- Hangs from a turning shaft and carries a tilting camera.
- Datum: the tilt axis along y at z = 0; the shaft's axis is x = y = 0.
- Shaft: flat foot at z = 62, 30 mm across, 7 mm bore for leads, M3 threads at y = ±11.
- Camera cradle: 51 mm wide. Its trunnion ends at y = 30.4, and an M3 screw in it runs in a 683 bearing (3 × 7 × 3).
- Tilt servo at the −y side: output on the tilt axis; case 22.8 × 12.2 mm, z = −6.1 to 16.7; M2 screws at z = 19.2 and −8.6. It reaches 15.9 mm outward from its ears, which are 2.5 mm thick.
- Round it stands a dome: a half sphere of 58.5 mm radius below the datum, with nearly upright walls above.
- Load: 24 N in any direction at the tilt axis.
- 20 a year.

A U folded from one strip keeps both tilt supports in line without joints. It is laser-cut from 3 mm aluminium, 22 mm wide, and folded with 3 mm inside radii. Three millimetres also matches the bearing's width, so bearing and arm finish flush.

The arms stand 62 mm apart inside, which leaves 5.6 mm beside the cradle. They reach down to z = −13, far enough to hold the servo's lower screw at −8.6. With the servo outside its arm, the assembly reaches about 53 mm from the centre, 5 mm inside the dome.

The bearing's seat is reamed after folding, to 7.03 mm, and the ring is bonded in. An 8 mm hole in the top takes a bush for the leads.

Sideways load bends the arms. If one takes it all, 24 N × 59 mm / 33 mm³ = 43 MPa at the fold. Beside the servo's window, where 9.4 mm of width remains, it is about 29.

The part in CadQuery (millimetres):

```python
"""Yoke."""

import cadquery as cq

SIDES = (1, -1)  # left, right
CLEAR = {2: 2.4, 3: 3.4, 4: 4.5, 5: 5.5, 6: 6.6, 8: 9, 10: 11, 12: 13.5}  # clearance holes, ISO 273
MICRO = dict(length=22.8, width=12.2, ears=32.3, pitch=27.8, across=0, hole=2.3, up=6.8, down=15.9, axis=6.1, collar=4, spline=(4.8, 3), screw=2)
TILT_BEARING = (3, 7, 3)
TILT_SEAT = TILT_BEARING[1] + 0.03
SHAFT_FOOT = 62
SHAFT_BORE = 7
YOKE_BOLT_Y = 11
YOKE_HALF, YOKE_W, YOKE_T, YOKE_R, YOKE_DROP = 31, 22, 3, 3, 13


def arch(half, top, radius):
    """A block across the yoke, from its feet to top, with rounded shoulders."""
    return (
        cq.Workplane("XY", origin=(0, 0, -YOKE_DROP))
        .box(YOKE_W, 2 * half, top + YOKE_DROP, centered=(True, True, False))
        .edges("|X and >Z")
        .fillet(radius)
    )


def ear_holes(servo):
    middle = servo["axis"] - servo["length"] / 2
    return sorted({(middle + i * servo["pitch"] / 2, j * servo["across"] / 2 + 0.0) for i in SIDES for j in SIDES})


inner, outer, top = YOKE_HALF, YOKE_HALF + YOKE_T, SHAFT_FOOT
TILT_SERVO = cq.Plane(origin=(0, -outer, 0), xDir=(0, 0, -1), normal=(0, 1, 0))

yoke = arch(outer, top, YOKE_R + YOKE_T).cut(arch(inner, top - YOKE_T, YOKE_R))

for y, d in ((0, SHAFT_BORE + 1), (YOKE_BOLT_Y, CLEAR[3]), (-YOKE_BOLT_Y, CLEAR[3])):
    yoke = yoke.cut(cq.Workplane("XY", origin=(0, y, top)).circle(d / 2).extrude(-YOKE_T))
yoke = yoke.cut(cq.Workplane("XZ", origin=(0, inner, 0)).circle(TILT_SEAT / 2).extrude(-YOKE_T))

window = (
    cq.Workplane(TILT_SERVO)
    .center(MICRO["axis"] - MICRO["length"] / 2, 0)
    .rect(MICRO["length"] + 0.4, MICRO["width"] + 0.4)
    .extrude(YOKE_T)
)
screws = cq.Workplane(TILT_SERVO).pushPoints(ear_holes(MICRO)).circle(1).extrude(YOKE_T)
yoke = yoke.cut(window).cut(screws)

result = yoke
```
